A drone's rotor turns on this shaft, at up to 4,400 rpm. Heights are from the lower face of the lower bearing, in mm.

- Two 6901 bearings, 12 bore, at 0 to 6 and 26 to 32, with a loose spacer between their inner rings. An M5 screw with a 15 mm washer, from below, must clamp both rings and the spacer.
- The aluminium rotor cap has a 12.00 bore from 32 to 42. It must sit tight and true.
- The propeller hub lies on the cap at 42. It has a recess 16.0 across and 6.5 deep, and has to be centred.

The cap drives the hub directly, so no drive torque passes through the shaft. Lift does: 150 N upward, from the cap. Spray mist and rinse water get in. The yearly number is 12,000.

Since the shaft carries lift but no drive torque, its fits matter more than its strength. It is turned from 420 stainless bar, hardened, and ground on the bearing seat and press seat. That steel resists the mist and still hardens.

A head 2 mm high sits on top of the cap. Lift pushes the cap against it, so the press fit doesn't have to hold 150 N; the shear round the head is only 2 MPa. At 15.94 mm across, the same head centres the hub.

The journal is 12 mm. Above the bearings it grows to 12.04 mm for the press into the cap, so the bearings still pass from below. The lower end stops 0.6 mm inside the bearing's face. The washer therefore always meets the inner ring before the shaft, and the M5 screw, in 11 mm of thread, clamps the stack.

The model, in build123d:

```python
"""Motor shaft. z = 0 is 10 mm below the lower face of the lower bearing."""

from build123d import *

FLANGE_Z = 10
STATOR_Z = 22
STATOR_H = 20
TOWER_TOP = STATOR_Z + STATOR_H
SHAFT_D = 12
BELL_TOP = 52
PRESS = 0.04
SHAFT_HEAD_D, SHAFT_HEAD_H, SHAFT_END = 16, 2, FLANGE_Z + 0.6  # short enough for its screw to clamp the narrowest bearings


def outline(points, radius=0):
    if sum(a[0] * b[1] - a[1] * b[0] for a, b in zip(points, [*points[1:], points[0]])) < 0:
        points = points[::-1]
    with BuildSketch(mode=Mode.PRIVATE) as sketch:
        Polygon(*points, align=None)
        if radius:
            fillet(sketch.vertices(), radius)
    return sketch.sketch


def turned(profile, along=Axis.Z, mode=Mode.ADD):
    """Revolves (radius, station) points about Z or X."""
    section = Plane.XZ * outline(profile if along == Axis.Z else [(s, r) for r, s in profile])
    return revolve(section, along, mode=mode)


SHAFT_TOP, SHAFT_TAP, SHAFT_DRILL = BELL_TOP + SHAFT_HEAD_H, 11, 15

r, head = SHAFT_D / 2, SHAFT_HEAD_D / 2
with BuildPart() as shaft:
    turned([(0, SHAFT_END + SHAFT_DRILL), (2.1, SHAFT_END + SHAFT_DRILL - 1.26), (2.1, SHAFT_END + SHAFT_TAP), (2.5, SHAFT_END + SHAFT_TAP), (2.5, SHAFT_END), (r - 0.5, SHAFT_END),
            (r, SHAFT_END + 0.5), (r, TOWER_TOP), (r + PRESS / 2, TOWER_TOP + 0.5), (r + PRESS / 2, BELL_TOP), (head - 0.03, BELL_TOP), (head - 0.03, SHAFT_TOP - 0.4),
            (head - 0.43, SHAFT_TOP), (0, SHAFT_TOP)])

result = shaft.part
```
